A wheel's drive hangs on an upright plate under a vehicle frame, and the wheel's overhang tries to fold that plate inward or outward. Your part braces it. Two go to each wheel, 1,600 a year in all.

The datum is the plate's inner face at axle height, with "in" toward the vehicle's middle. The plate reaches from 60 mm below to 95 mm above. At 95 mm a frame tube's underside begins and extends 23 mm in. From there a 40 mm square cross tube runs inward at the same level, and its flat side lies in the plane of your part's face.

Per wheel, 1,825 N acts upward 149 mm outside the datum, and 1,290 N sideways 165 mm below it. A kerb adds 4.4 kN lengthwise. Stay within 140 mm of the plate and no lower than its bottom edge. It is welded in by hand and coated with the frame.

The brace has to carry bending from the plate up into the cross tube, so it is a flat piece that laps the tube's side. It is laser-cut from 4 mm S355, since it shares the kerb's knock, and needs no fold.

It runs the plate's full 155 mm height and 125 mm inward. Above the frame tube's underside it steps in by 23.5 mm to clear that tube. It then rises 32 mm up the cross tube's 40 mm side, which leaves 8 mm for a fillet weld along the top.

A 76 mm hole takes 0.14 kg out of each piece. The narrowest strip beside it is 15 mm wide. At the height of the hole's centre, 1,825 N x 149 mm and 1,290 N x 177 mm make 500 N m about the plate. The pair's two narrow strips, 60 mm² each and 117 mm from the plate, share 4.3 kN, or 36 MPa before local bending round the hole.

The model, in CadQuery:

```python
"""Drive gusset. It laps a cross member's side wall; the origin is on the drive plate's inner face at axle height, x points outward and y up."""

import cadquery as cq

TYRE_D = 330
AXLE_Z = TYRE_D / 2
TUBE = 40
FRAME_TOP = 300
INNER_X = 340
BRACKET_DROP = 60
BRACKET_TOP = FRAME_TOP - TUBE - AXLE_Z
GUSSET_T, GUSSET_L = 4, 125
GUSSET_LAP, GUSSET_HOLE, GUSSET_HOLE_AT = 32, 76, (-72, 12)
WEB_X = 343  # inner face of a drive plate: zero for all lengths along an axle

notch, top = INNER_X - TUBE / 2 - WEB_X - 0.5, BRACKET_TOP + GUSSET_LAP

result = (
    cq.Workplane("XY")
    .polyline([
        (0, -BRACKET_DROP),
        (0, BRACKET_TOP),
        (notch, BRACKET_TOP),
        (notch, top),
        (-GUSSET_L, top),
        (-GUSSET_L, -BRACKET_DROP),
    ])
    .close()
    .moveTo(*GUSSET_HOLE_AT)
    .circle(GUSSET_HOLE / 2)
    .extrude(GUSSET_T / 2, both=True)
)
```
